The plastic cover of a robot joint must be sealed to its housing against dust and splashes, to IP54.

- Both rims slant: they are tilted by 13° from square to the joint's axis. Seen along the axis, they are round and 118.8 mm across.
- The cover has a lip, 112 mm across seen along the axis, that reaches into the housing. The seal must pass round it.
- The cover rests on posts, which leave a gap of 1 mm between the rims whatever the screws' torque.
- The housing's rim is cast and painted, so it is not quite flat.
- The cover is plastic and held by only four screws, so the seal must be soft.
- Technicians open the cover during service, and replace a torn seal from stock.
- 3,000 a year.

A soft seal for an uneven painted rim points to closed-cell foam. Rubber of the same width would push harder on the plastic cover between its four screws. Foam 1.5 mm thick in a 1 mm gap is squeezed by a third, which takes up the rim's unevenness.

A round barrel cut at 13° gives an ellipse, so the gasket is one too. Its outside measures 121.7 x 118.6 mm, just inside the rims' edge. Its opening measures 115.2 x 112.2 mm and drops over the cover's lip with 0.1 mm to spare, so the lip places it. That leaves a band about 3.2 mm wide at its narrowest.

The shape is flat and constant in thickness, so it is cut from sheet on a steel-rule die, which is a cheap tool.

The model, in build123d:

```python
"""Large cap gasket."""

import math
from types import SimpleNamespace
from build123d import *

SHOULDER_OFFSET = 140.5
WRIST_OFFSET = 102.5
MODULE = dict(
    size=("Large", "Small"),
    span=(SHOULDER_OFFSET, WRIST_OFFSET),
    # housing
    barrel_d=(118, 78), nose_d=(116, 76), nose_z=(-63, -45), crease_z=(-61.5, -42.5),
    rim_z=(51, 34), bead=(0.4, 0.8), port_d=(114, 75), port_x=(70, 49),
    bore_d=(112.4, 73.2), ledge=(4.5, 4),
    hub_rib_r=(18, 12), ring_rib_r=(40, 25), window_w=(12, 9),
    # bayonet coupling
    spigot_d=(109, 71), recess=(5, 4), key_plate=(6, 5), lip_d=(111.4, 73), neck_d=(82, 50), groove=(4.5, 4),
    stud=(4, 3), stud_length=(14, 10), stud_r=(49, 31), stations=(16, 12), keyhole_d=(8.6, 6.8), twist=(8, 10),
    stud_depth=(8.5, 6.5), washer_d=(8, 6), washer_t=(0.8, 0.5),
    # cap
    cap_z=(83, 62), cap_wall=(2.8, 2.2), cap_draft=(2, 2.5), cap_edge=(5, 2.5), cap_bevel=(0, 4),
    standoff_r=(47, 30.5), standoff_at=((45, 135, 225, 315), (60, 180, 300)), standoff=(35, 28),
    # output flange and wire tube
    back_d=(104, 69), back_z=(-60.5, -45.5), flange_screw=(6, 3), flange_screw_length=(20, 16), flange_screw_r=(32, 20),
    flange_seat=(7, 4.5), hub_d=(36, 25), hub_screw=(2.5, 2), hub_screw_r=(14.5, 9.5),
    pilot_d=(40, 26), hub_boss_d=(22, 13), tube_d=(15, 8), tube_bore=(11.7, 6.5), tube_stock=(5 / 8 * IN, 8.5), tube_end_d=(14, 7.5),
    tail=("6702", "MR128"), tail_d=(21, 12), tail_w=(4, 3.5), tail_race=(1, 0.7),
    # strain wave gear with its crossed roller bearing
    gear=(25, 14), ratio=(120, 100), rated=(133, 13.5), peak=(207, 34), speed=(150, 180),
    gear_d=(110, 70), output_z=(-57.5, -42), spline_z=(-34, -27.5), case_z=(-20, -19.5),
    roller_r=(42, 25), roller=(4, 2.5), roller_z=(-41.5, -32.5), web=(12, 7), cup_d=(63, 36), cam_z=(-32, -26.5),
    gear_screw=(4, 3), gear_screw_length=(30, 20), gear_screws=(12, 8), gear_screw_r=(51, 32), register_d=(90, 56), register_bore=(80, 48),
    # motor: its back EMF at 3000 rpm leaves a third of the 48 V for winding, bridge and cable
    motor_nm=(1.5, 0.2), motor_amps=(12, 1.7), motor_emf=(32, 30),
    case_d=(93, 57), case_flange=(4, 3), stator_d=(76, 44), stator_z=(-2, -6), stack=(20, 12), coil=(5, 3.5), rotor_d=(46, 26),
    bearing=("6805", "6802"), journal_d=(25, 15), bearing_d=(37, 24), bearing_w=(7, 5), race=(1.9, 1.45),
    seal_d=(33, 21), seal_w=(4, 3), v_ring=(3, 2), v_ring_size=(14, 8), rotor_bore=(28, 17), lead_slot=(10, 8), lead_hole=(6.5, 4.2),
    plate_z=(35, 20), deck_z=(42, 26), plate_d=(105, 68), plate_screw=(4, 3), plate_screw_r=(42.25, 25.25), plate_screw_at=(20, 45),
    # pin brake: a disc spring squeezes the spoked ring between two linings. At a friction of 0.3 to 0.4 it slips at 148 to 197 N m
    # and 22 to 30 N m on the joint: above the rated torque, and below the gear's peak
    shoulder_d=(30, 20), collar_d=(38, 26), star_z=(27.5, 13.5), star=(2, 1.5), spoke_r=(32.5, 20), spoke_w=(7, 3.5), spoke_fillet=(8, 2), clamp=(1.5, 1), clamp_d=(48, 32),
    disc_d=(46.5, 31.7), disc_bore=(30.5, 20.4), disc_t=(0.6, 0.3), disc_free=(1.4, 0.9), disc_cone=(0.2, 0.15), disc_n=(120, 32),
    clip_groove_d=(28.6, 19), clip_t=(1.5, 1.2), clip_w=(3.5, 2.6),  # DIN 471
    pin_d=(5, 3), pin_r=(30, 18.5), stroke=(3, 2.5), solenoid_d=(16, 11), solenoid_w=(6, 4), nose_thread=(8, 6), nose_length=(10, 9),
    pin_out_n=(0.4, 0.2), pin_in_n=(0.7, 0.3),  # the return spring's force with the pin dropped and pulled in
    # encoders and board
    encoder_d=(40, 24), board_d=(106, 66), notch_w=(30, 20), spacer=(18, 16),
    lead_notches_at=((155, 205, 333), (145, 215, 325)), bus_amps=(16, 5),
    # sockets on the board, as (radius, angle): bus wires from the port and from the tube, motor
    port_power=((33, 0), (16, 0)), port_can=((42.5, 20), (27, 24)), tube_power=((34, 245), (24, 245)), tube_can=((16, 330), (13, 322)),
    motor_socket_r=(49.5, 30), notch_r=(56.5, 34.5),
)
LARGE, SMALL = (SimpleNamespace(**{name: pair[k] for name, pair in MODULE.items()}) for k in (0, 1))
RIM_SLANT = 13
GASKET_T = 1.5
PILOT = 2
LIP = 0.8
HUB_FLOOR = 3.5
LINING = 0.8
SHAFT_FLAT = 1
ENCODER_HUB = 3
ENCODER_TRACK = 2.5
ENCODER_GAP = 0.5
ENCODER_H = ENCODER_HUB + ENCODER_TRACK
READER_L = 10
READER_GAP = 0.5
for m in (LARGE, SMALL):
    m.floor_x = m.port_x - m.recess
    m.face_z = m.floor_x - m.span
    m.low_rim_z = m.rim_z - m.barrel_d / 2 * math.tan(math.radians(RIM_SLANT))
    m.ledge_z = m.case_z + m.case_flange
    m.bearing_z = m.case_z + m.seal_w + 1
    m.rear_bearing_z = m.plate_z - PILOT
    m.collar_z = m.star_z + m.star + LINING
    m.clamp_z = m.star_z - LINING - m.clamp
    m.disc_z = m.clamp_z - m.disc_t - m.disc_cone
    m.flat_x = m.shoulder_d / 2 - SHAFT_FLAT
    m.end_d = m.journal_d - 1
    m.shaft_z = (m.cam_z - 2, m.deck_z + ENCODER_GAP + ENCODER_H)
    m.tube_z = (m.face_z + HUB_FLOOR, m.shaft_z[1] + ENCODER_GAP + ENCODER_H)
    m.reader_r = m.encoder_d / 2 + READER_GAP + READER_L / 2
    m.board_z = m.deck_z + m.spacer
    m.spacer_r = m.pin_r + 0.5
    m.band_w = m.groove + 2 * LIP
    m.cover_z = m.face_z + m.key_plate + m.groove + LIP
    m.studs_at = [360 / m.stations * k for k in range(m.stations) if k % (m.stations // 2)]
    m.gear_screws_at = [360 / m.gear_screws * (k + 0.5) for k in range(m.gear_screws)]
    m.plate_screws_at = [m.plate_screw_at + 90 * k for k in range(4)]


def gasket_ellipses(m):
    """Half axes of the gasket's outside and inside."""
    return [(r / math.cos(math.radians(RIM_SLANT)), r) for r in (m.barrel_d / 2 + m.bead - 0.1, m.bore_d / 2 - 0.1)]


LARGE.lead = SimpleNamespace(motor=84, encoder=58, brake=50, tube=(34, 32), port=(26, 45), twist=142, bush=55, tie=35)
SMALL.lead = SimpleNamespace(motor=80, encoder=42, brake=40, tube=(22, 28), port=(22, 38), twist=105, bush=36, tie=31)
m = LARGE

outside, inside = gasket_ellipses(m)
with BuildPart() as gasket:
    with BuildSketch():
        Ellipse(*outside)
        Ellipse(*inside, mode=Mode.SUBTRACT)
    extrude(amount=GASKET_T)

result = gasket.part
```
